One sheet of the stator core of a 12-tooth, 8-pole servo motor. All sizes are from the shaft's axis.

- The bonded stack is 50 mm long and is shrunk into an aluminium bore of 80 K6, heated to 160 °C.
- The rotor is 41 mm in diameter and needs 0.5 mm of air all round.
- Each tooth carries 0.43 mWb, alternating at up to 220 Hz.
- Each tooth takes a coil of 84 turns of 0.56 mm wire, over 0.25 mm slot paper. The winding needle needs a 2.4 mm way into each slot.
- A 2 mm square key lies at the bottom, from radius 39 to 41 mm. It must sit without play and hold 6.5 N m if heat eases the shrink fit.
- 1.43 million sheets a year.

At 220 Hz thin sheet matters, so I choose 0.35 mm M270-35A, insulated on its faces. A progressive die is the only sensible process for 1.43 million.

The teeth are 5.4 mm wide: 0.43 mWb over 5.4 x 50 mm is 1.6 T, about as far as this steel should go. The yoke carries half the flux and is 3.3 mm at its thinnest, or 1.3 T. What remains is slot, with about 42 mm² for a coil side. Its 84 wires hold 20.7 mm² of copper, a fill of 49%.

The bore is 42 mm and the slot mouths are 2.4 mm, just the needle's way. Slot corners have 0.5 mm radii.

The outside is 80.09 mm, for the shrink fit. The key's notch is 1.94 mm wide, so the sheets grip the key. It lies behind a tooth, where the yoke is thickest.

The model, in build123d:

```python
"""Stator lamination."""

from math import cos, radians, sin, tan
from build123d import *

LAMINATION_T = 0.35
STATOR_D, STATOR_BORE, TEETH = 80.09, 42, 12
TOOTH_W, SHOE_X, YOKE_X, SLOT_MOUTH, SLOT_R = 5.4, 22.3, 35.5, 2.4, 0.5
HALF_SLOT = 180 / TEETH
KEY_FROM_R = 39
KEY_NOTCH_W = 1.94
KEYWAY_R = 41.1


def turned(x, y, angle):
    a = radians(angle)
    return x * cos(a) - y * sin(a), x * sin(a) + y * cos(a)


def slope(length, angle):
    return length * tan(radians(angle))


def outline(corners, plane=Plane.XY):
    """A face through corners (x, y) or (x, y, radius)."""
    area = sum(a[0] * b[1] - a[1] * b[0] for a, b in zip(corners, corners[1:] + corners[:1]))
    with BuildSketch(plane) as sketch:
        Polygon(*[c[:2] for c in (corners if area > 0 else corners[::-1])], align=None)
        for x, y, radius in (c for c in corners if len(c) == 3):
            fillet(sketch.vertices().sort_by_distance((x, y, 0))[0], radius)
    return sketch.sketch


def slot_wall(inset=0):
    """Half a slot, from the shoe round to the middle of the yoke, beside the tooth that lies on +x."""
    shoe, yoke, flank = SHOE_X + inset, YOKE_X - inset, TOOTH_W / 2 + inset
    return [(shoe, flank), (yoke, flank), (yoke, slope(yoke, HALF_SLOT))]


def whole_slot(half):
    """Corners beside the tooth on +x, turned and mirrored into a slot that lies on +x."""
    side = [(*turned(x, y, -HALF_SLOT), *rest) for x, y, *rest in half]
    return side + [(x, -y, *rest) for x, y, *rest in side[-2::-1]]


def slot_corners():
    mouth = [(x, slope(x, HALF_SLOT) - SLOT_MOUTH / 2 / cos(radians(HALF_SLOT))) for x in (STATOR_BORE / 2 - 2, SHOE_X)]
    return whole_slot([(*p, SLOT_R) for p in mouth + slot_wall()])


def key_notch(width, floor):
    """Corners of a notch for the key, in a rim's lowest point."""
    return [(x, -y, 0.1 * width) for x, y in ((-width / 2, floor), (-width / 2, KEYWAY_R), (width / 2, KEYWAY_R), (width / 2, floor))]


def toothed_ring(outside, bore):
    slot = outline(slot_corners())
    with BuildSketch() as ring:
        Circle(outside / 2)
        Circle(bore / 2, mode=Mode.SUBTRACT)
        with PolarLocations(0, TEETH, HALF_SLOT):
            add(slot, mode=Mode.SUBTRACT)
    return ring.sketch


with BuildPart() as lamination:
    extrude(toothed_ring(STATOR_D, STATOR_BORE), amount=LAMINATION_T)
    extrude(outline(key_notch(KEY_NOTCH_W, KEY_FROM_R)), amount=LAMINATION_T, mode=Mode.SUBTRACT)

result = lamination.part
```
